- Lifts and turns the seat of a salon chair on oil at 4.7 MPa.
- Datum: the thrust washer, 14 mm inside and 26 mm outside, on which the lowered ram rests and turns.
- Cylinder: 25 mm bore, up to 182 mm.
- Head: 22.25 mm bore from 182.5 to 239.5 mm. It has a 22 mm pressure seal at 191.5 to 194.7 mm, an overflow groove at 197.5 to 207.5 mm, an O-ring at 217.5 mm and a 22 mm bush in the top 15 mm.
- Seat socket, when lowered: from 304 to 352 mm. Its bore tapers 1:10 on diameter, from 23.11 mm at the bottom. A 5.2 mm keyway reaches 13.5 mm from the axis.
- Lift at least 130 mm, then spill oil to the overflow groove. It must not pull out.
- Load: 1,790 N down, and up to 416 N m of bending at the bush.
- 1,500 a year.

Bending governs. On a 21.95 mm bar, 416 N m gives about 400 MPa, so I choose tempered 42CrMo4. It is ground, polished and hard-chromed for the seals.

The ram is 348 mm long. Its top 32 mm tapers 1:10 and wedges in the socket under load, yet still comes apart. A 5 mm cross hole, 8 mm from the tip, takes a pin for the keyway. There it is far from the bending and the seals.

A groove 9.7 mm wide near the foot holds a guide ring that runs in the cylinder. Above it, a round groove takes a snap ring that meets the head after 160 mm.

Before that, at about 153 mm, a 1.2 mm port 40 mm above the foot passes the pressure seal and spills oil. It is fed by a 10 mm hole up the foot, wide enough for a tool to remove the burr inside. A small port with a polished edge is also kind to the seal.

The part in OpenSCAD (millimetres):

```openscad
// Ram.

$fn = 96;

RAM_D = 22;
RAM_L = 348;
STROKE = 160;
PLAY = 0.05;
TAPER = 1 / 10;
TAPER_L = 32;
CROSS_PIN_D = 5;
CROSS_PIN_DOWN = 8;
// overflow drillings in the ram; the port is polished round outside and deburred through the foot
SPILL_D = 1.2;
SPILL_Z = 40;
FOOT_HOLE_D = 10;
GUIDE_ROOT_D = 20;
GUIDE_W = 9.7;
GUIDE_Z = 3;
THRUST_T = 1.5;
RING_WIRE = 2;  // groove for the DIN 7993 A22 ring that keeps the ram in
RAM_FLOOR = 27;
HEAD_Z = 199;
HEAD_SOCKET = 12;
RAM_LOW = RAM_FLOOR + THRUST_T;
RING_Z = HEAD_Z + HEAD_SOCKET - RAM_LOW - STROKE - RING_WIRE / 2;

d = RAM_D - PLAY;
foot_depth = SPILL_Z + 2;
eps = 0.01;

// A solid of revolution about z from [diameter, z] corners.
module turned(points) {
    rotate_extrude()
        polygon([for (p = points) [p[0] / 2, p[1]]]);
}

module ram() {
    turned([
        [0, 0], [d - 2, 0], [d, 1], [d, RAM_L - TAPER_L],
        [d - TAPER * TAPER_L, RAM_L], [0, RAM_L]
    ]);
}

module guide_groove() {
    translate([0, 0, GUIDE_Z])
        linear_extrude(GUIDE_W)
            difference() {
                circle(d = RAM_D);
                circle(d = GUIDE_ROOT_D);
            }
}

module ring_groove() {
    translate([0, 0, RING_Z])
        rotate_extrude()
            translate([RAM_D / 2, 0])
                circle(d = RING_WIRE);
}

// the foot hole, with its 118 degree point
module foot_hole() {
    turned([
        [0, -eps], [FOOT_HOLE_D, -eps], [FOOT_HOLE_D, foot_depth],
        [0, foot_depth + 0.3 * FOOT_HOLE_D]
    ]);
}

module spill() {
    translate([0, 0, SPILL_Z])
        rotate([0, 90, 0])
            cylinder(d = SPILL_D, h = RAM_D / 2);
}

module cross_pin_hole() {
    translate([0, 0, RAM_L - CROSS_PIN_DOWN])
        rotate([0, 90, 0])
            cylinder(d = CROSS_PIN_D, h = 2 * RAM_D, center = true);
}

difference() {
    ram();
    guide_groove();
    ring_groove();
    foot_hole();
    spill();
    cross_pin_hole();
}
```
